- Carries two pump stages, their drives, a circuit board and the lifting handles of a resist pump. Datum: centre of the top face.
- Drops into a box 287 x 111 mm inside, onto a ledge at each end. The box sides have holes for M3 screws at x = ±58, 3 mm below the top face.
- Stages at (±90, 0): a 38 mm cylinder passes through, its 42 mm collar resting on top. A transducer's 9 mm neck passes 26.5 mm from each stage's centre, toward the middle.
- M4 screws per stage: four on a 72 mm circle at 45° for the pump, four on an 82 mm square for the motor's posts.
- M4 also for the board, on a 57 mm square about (0, 19), and for handles at (±133, ±49.5).
- M20 x 1 cover at (0, 19); M16 x 1.5 cable gland at (28, -44.5); welded earth stud beneath, at (-16, -40).
- Each drive pulls up to 595 N between pump and posts. Solvent drips.
- 300 a year.

The plate has to take a welded stud, resist solvent and hold threads in its face and edge. I choose 304 sheet, laser cut, then drilled and tapped on a mill.

The thickness is 6 mm. An M3 thread in the edge then has 1.5 mm of steel on either side, and the gland gets four turns of thread. The drive's 595 N passes from the pump's screws, 36 mm from the stage's centre, to posts at 58 mm. That is 149 N a post over a short 22 mm lever.

The outline is 286.2 x 110.4 mm, which leaves 0.3 to 0.4 mm a side in the box. Each stage gets one opening: a 38.5 mm circle joined to a 14 mm slot for the transducer. Except at the slot, the circle leaves a rim 1.7 mm wide under the cylinder's collar. The M4 holes are plain, 4.5 mm, so small errors of position between plate and drives can be taken up in assembly.

The part in OpenSCAD (millimetres):

```openscad
// Top plate. The origin is the centre of the underside, with z up; the brief's datum, the top face, is at z = 6.

$fn = 96;

BOX_L = 290;
BOX_W = 114;
SHEET = 1.5;
PLATE_L = BOX_L - 2 * SHEET - 0.8;
PLATE_W = BOX_W - 2 * SHEET - 0.6;
PLATE_T = 6;
SIDE_SCREW_X = 58;
EDGE_DEPTH = 8;
HANDLE_X = 133;
HANDLE_SPAN = 99;
COVER_Y = 19;
COVER_THREAD = 20;
GLAND_AT = [28, -44.5];
GLAND_THREAD = 16;
CLEAR_M4 = 4.5;
COARSE_M3 = 0.5;
STAGE_X = 90;
BODY_SCREWS = 72;
OIL_PORT_R = 26.5;
CYL_D = 38;
POST_GRID = 82;
BOARD_GRID = 57;
eps = 0.01;

function grid(x, y, at = [0, 0]) =
    [for (i = [1, -1], j = [1, -1]) at + [i * x / 2, j * y / 2]];

function polar(d, angles, at = [0, 0]) =
    [for (a = angles) at + d / 2 * [cos(a), sin(a)]];

POSTS = [for (x = [STAGE_X, -STAGE_X]) each grid(POST_GRID, POST_GRID, [x, 0])];
BODY_HOLES = [for (x = [STAGE_X, -STAGE_X]) each polar(BODY_SCREWS, [45, 135, 225, 315], [x, 0])];
SPACERS = grid(BOARD_GRID, BOARD_GRID, [0, COVER_Y]);
HANDLE_FEET = grid(2 * HANDLE_X, HANDLE_SPAN);

// A blind hole with its point, down from the origin.
module drilled(d, depth) {
    rotate_extrude()
        polygon([
            [0, -depth - d / 2 / tan(59)],
            [d / 2, -depth],
            [d / 2, eps],
            [0, eps]
        ]);
}

module tapped(d, depth, pitch) {
    translate([0, 0, -depth])
        cylinder(d = d, h = depth + eps);
    drilled(d - pitch, depth + 2 * pitch);
}

// Opening for cylinder and transducer
module body_opening() {
    circle(d = CYL_D + 0.5);
    hull()
        for (x = [0, OIL_PORT_R])
            translate([x, 0])
                circle(d = 14);
}

module plate_outline() {
    difference() {
        offset(r = 1)
            square([PLATE_L - 2, PLATE_W - 2], center = true);
        // feed, dispense
        translate([STAGE_X, 0])
            rotate(180)
                body_opening();
        translate([-STAGE_X, 0])
            body_opening();
    }
}

difference() {
    linear_extrude(PLATE_T)
        difference() {
            plate_outline();
            for (at = concat(POSTS, BODY_HOLES, SPACERS, HANDLE_FEET))
                translate(at)
                    circle(d = CLEAR_M4);
            translate([0, COVER_Y])
                circle(d = COVER_THREAD);
            translate(GLAND_AT)
                circle(d = GLAND_THREAD);
        }

    for (side = [-1, 1], x = [-SIDE_SCREW_X, SIDE_SCREW_X])
        translate([x, side * PLATE_W / 2, PLATE_T / 2])
            rotate([-90 * side, 0, 0])
                tapped(3, EDGE_DEPTH, COARSE_M3);
}
```
